A robot's shoulder turns on a vertical joint. This part sits on that joint's output and carries an upright ring that holds the next joint.

Datum: the output face and its axis; y points forward.
- Output: 97 mm boss, twelve M5 threads 11 deep on a 72 circle, first at 15°. A hollow shaft, 44 across, spins inside it and ends 1 below the face. Cables rise through a fixed 14 mm tube in the middle of that shaft.
- The fixed housing's rim lies 3 below the output face. A seal lip, 125 across, runs on this part 2 below that face.
- Ring: 158 wide, from y = 44 to 82, its height made to suit. M8 threads at (-60, 57) and (60, 69); 4 mm dowels at (-60, 70) and (60, 56).
- A cover behind the ring ends in a half round of radius 79 about y = -22.
- Up to 333 N m about the vertical axis and about the ring's axis.
- Ten a year.

The foot passes 333 N m in two directions, so I want one solid plate: 6061-T6, milled from both sides to the outline of ring and cover, 158 x 183 mm.

It stands 16 above the output face. An M5 x 25 screw then enters the output by 9 of its 11 mm. The underside drops 2 below that face, with a 97.1 mm recess that centres on the boss. That also gives the seal lip its running face and leaves 1 mm to the housing's rim.

A 48 mm hole passes the cables. Twelve 5.5 mm holes surround it.

Tilting about the ring's axis loads one M8 screw with about 333 / 0.139 = 2.4 kN, well within its preload. The M8 heads sink 9.5 mm into the underside. Their counterbores stay at least 75 mm from the axis, outside the lip's 62.5 mm radius. Two dowel holes fix the ring's direction.

CAD program (build123d, mm):

```python
"""Shoulder foot."""

import math
from collections import namedtuple
from build123d import *

CLEAR = {3: 3.4, 4: 4.5, 5: 5.5, 6: 6.6, 8: 9, 10: 11, 12: 13.5}
COUNTERBORE = {3: 6.5, 4: 8, 5: 10, 6: 11, 8: 15}
LEAD_IN = 0.5  # chamfer at bores, spigots and shaft ends
PILOT_PLAY = 0.1  # on the diameter of a locating spigot
FOREARM = 300
Reducer = namedtuple("Reducer", "flange flange_t pcd bolts m body depth out_z in_z bore shaft out_d out_pcd out_bolts out_m in_d in_pcd in_m rated peak grams")
REDUCERS = {32: Reducer(147, 11, 132, 12, 5, 115, 32.5, 25, -39.5, 36, 44, 97, 72, 12, 5, 54, 45, 4, 137, 333, (3060, 900, 400)),
            20: Reducer(95, 8, 84, 12, 3, 74, 25.5, 19, -31.5, 21, 26, 62, 46, 8, 4, 34, 27.5, 3, 40, 82, (938, 276, 120)),
            14: Reducer(74, 7, 64, 8, 3, 54, 26, 19, -32.5, 14, 18, 45, 34, 8, 3, 27, 20.5, 3, 7.8, 28, (483, 142, 74))}
CASE_FLANGE = 4
CASE_WALL = {32: 3, 20: 2, 14: 2}
SEAT_BACK = {32: 16, 20: 14, 14: 14}  # from the reducer's seat to the back of the link that holds it
FOOT_T = {32: 16, 20: 10, 14: 10}  # a link's floor over the output face
OUTPUT_PILOT = 2
LABYRINTH = 1
Knuckle = namedtuple("Knuckle", "below held radius rise seat_y nose_y m")
SHOULDER = Knuckle(32, 32, 79, 105, 60, -22, 8)
ELBOW = Knuckle(14, 20, 53, 154, 66, -12, 6)
FOREARM_KNUCKLE = Knuckle(14, 14, 42, FOREARM - ELBOW.rise - REDUCERS[14].out_z, -71, -140, 5)
RING_SCREW_IN = 19
RING_DOWEL = 4
FOREARM_CAP_SCREWS = ((-30, -25), (30, -25))
STANDING = (Align.CENTER, Align.CENTER, Align.MIN)
DOWN = (0, 0, -1)
RIGHT = (1, 0, 0)
CUT = Mode.SUBTRACT


def circle(d, count, start=0):
    return [(d / 2 * math.cos(a), d / 2 * math.sin(a)) for a in (math.radians(start + 360 * k / count) for k in range(count))]


def level(z):
    return Plane.XY.offset(z)


def holes(points, d, depth=None, on=Plane.XY):
    """Holes in the part being built, from the face that lies in the plane; right through without a depth."""
    with Locations(on), Locations(*points):
        Hole(d / 2, depth)


def counterbores(points, m, sink, on):
    with Locations(on), Locations(*points):
        CounterBoreHole(CLEAR[m] / 2, COUNTERBORE[m] / 2, sink)


def disc(d, low, high, points=((0, 0),), mode=Mode.ADD, on=Plane.XY):
    with Locations(on.offset(low)), Locations(*points):
        Cylinder(d / 2, high - low, align=STANDING, mode=mode)


def lead_in(part, *mouths):
    """Chamfers the round edges of the given (diameter, z)."""
    rounds = part.edges().filter_by(GeomType.CIRCLE)
    chamfer([e for e in rounds for d, z in mouths if abs(2 * e.radius - d) < 0.01 and abs(e.arc_center.Z - z) < 0.01], LEAD_IN)


def case_diameter(size):
    return REDUCERS[size].body + 2 * CASE_WALL[size]


def rim_level(size):
    return REDUCERS[size].out_z - OUTPUT_PILOT - LABYRINTH


def joint_seat(part, size, back):
    """Recess, pilot bore and threads that take a joint at z = 0."""
    r = REDUCERS[size]
    disc(r.flange + 1, -CASE_FLANGE, rim_level(size), mode=CUT)
    Hole(case_diameter(size) / 2)
    lead_in(part, (r.flange + 1, rim_level(size)), (case_diameter(size), -CASE_FLANGE))
    holes(circle(r.pcd, r.bolts), r.m, back)


def output_seat(part, size, x=0, y=0):
    """Pilot, cable hole and screw holes for a joint's output face at z = 0."""
    r = REDUCERS[size]
    disc(r.out_d + PILOT_PLAY, -OUTPUT_PILOT, 0, [(x, y)], CUT)
    lead_in(part, (r.out_d + PILOT_PLAY, -OUTPUT_PILOT))
    holes([(x, y)], r.shaft + 4)
    holes([(x + u, y + v) for u, v in circle(r.out_pcd, r.out_bolts, 180 / r.out_bolts)], CLEAR[r.out_m])


def foot_top(k):
    return SEAT_BACK[k.below] if k is ELBOW else FOOT_T[k.below]


def ring_fixings(k):
    """Where the two screws and the two dowels that hold a ring stand on its foot."""
    y, x = k.seat_y + (rim_level(k.held) - SEAT_BACK[k.held]) / 2, k.radius - RING_SCREW_IN
    return [(-x, y - 6), (x, y + 6)], [(-x, y + 7), (x, y - 7)]


k = SHOULDER

screws, dowels = ring_fixings(k)
front = k.seat_y + rim_level(k.held)
low, high = (-foot_top(k), rim_level(k.below)) if k is ELBOW else (-OUTPUT_PILOT, foot_top(k))
with BuildPart() as part:
    with BuildSketch(level(low)):
        with Locations((0, k.nose_y)):
            Circle(k.radius)
            Rectangle(2 * k.radius, max(front, 0) - k.nose_y, align=(Align.CENTER, Align.MIN))
        if front < 0:
            Circle(k.radius)
    extrude(amount=high - low)
    if k is ELBOW:
        joint_seat(part, k.below, None)
        counterbores([(-x, y) for x, y in screws], k.m, high - low - 12, level(high))
        holes([(-x, y) for x, y in dowels], RING_DOWEL, 7, level(low))
    else:
        output_seat(part, k.below)
        counterbores([(x, -y) for x, y in screws], k.m, k.m + 1.5, Plane((0, 0, low), RIGHT, DOWN))
        holes(dowels, RING_DOWEL)
    if k is FOREARM_KNUCKLE:
        holes(FOREARM_CAP_SCREWS, 3)

result = part.part
```
